Every axis of our robot has a toothed belt that must be tightened once at assembly and then stay tight. This part holds the idler wheel and does the tightening.

Heights count from its seat in the axis bed, a flat 22 in diameter with a 6.1 hole in its middle. The bed is 2.5 thick there, and a 6 mm high M6 flange nut fits behind. The hole lies 2.5 to one side of the belt's centre line. The wheel turns on two bearings, bore 6. Their inner rings, 8 outside, span heights 2 to 20, and the outer rings must touch nothing. The belt's middle is at 11.

Needed: 5 mm of take-up, set from the open front with a common tool that also holds it while the nut is tightened. At the motor's peak of 199 N both belt runs pull, so 400 N. Dry, indoors. 1,200 a year.

A journal set off from its stud gives take-up with no slide or bracket. A throw of 2.5 moves the wheel 5 mm in half a turn.

The M6 stud is 10 long: 2.5 of bed, 6 of nut and a little over. A collar of 16 × 1.5 clamps on the seat. As it swings it needs 2 × (8 + 2.5) = 21 of the 22 available. Above it, a 7.8 shoulder up to height 2 touches only the bearings' inner rings. The journal is 5.98 for an easy slip fit, and a groove takes a 5 mm E-clip above the rings.

The belt's 400 N acts 9 above the journal's root: 3,600 N mm / 21 mm³ = 171 MPa. Stainless 303 carries that, cuts freely and needs no plating that would spoil the fit.

A hexagon 5 across flats on the end takes a spanner from the front. Journal and collar are turned from bar, the hexagon is milled, and the stud is turned last in eccentric jaws.

The model, in CadQuery:

```python
"""Idler pin."""

import math

import cadquery as cq

TROUGH_Z = -17
WHEEL_Z = -16.5
WHEEL_L = 18
BEARING_RING = 8
PIN_THROW = 2.5
PIN_D = 5.98
PIN_COLLAR = 16
PIN_COLLAR_T = 1.5
PIN_THREAD = 10
PIN_HEX = (5, 4.5)
CLIP_D, CLIP_T = 5, 0.7  # groove for E-clip DIN 6799 5
PIN_Z = TROUGH_Z - PIN_COLLAR_T
PIN_SEAT = WHEEL_Z - PIN_Z  # heights on the pin, from its collar's underside
PIN_GROOVE = PIN_SEAT + WHEEL_L + 0.1
PIN_TOP = PIN_GROOVE + 1.9 + PIN_HEX[1]


def disc(d, low, high):
    return cq.Workplane("XY", origin=(0, 0, low)).circle(d / 2).extrude(high - low)


def make_idler_pin():
    """Journal and collar lie on z; the stud stands off it by the throw."""
    key, key_l = PIN_HEX
    shoulder, above = BEARING_RING - 0.2, PIN_GROOVE + CLIP_T + 0.05
    stud = disc(6, -PIN_THREAD, 0).faces("<Z").chamfer(0.7).translate((0, -PIN_THROW, 0))
    return (
        disc(PIN_COLLAR, 0, PIN_COLLAR_T)
        .union(disc(shoulder, PIN_COLLAR_T, PIN_SEAT))
        .union(disc(PIN_D, PIN_SEAT, PIN_GROOVE))
        .union(disc(CLIP_D, PIN_GROOVE, above))
        .union(disc(PIN_D, above, PIN_TOP - key_l))
        .union(
            cq.Workplane("XY", origin=(0, 0, PIN_TOP - key_l))
            .polygon(6, key / math.cos(math.pi / 6))
            .extrude(key_l)
        )
        .union(stud)
    )


result = make_idler_pin()
```
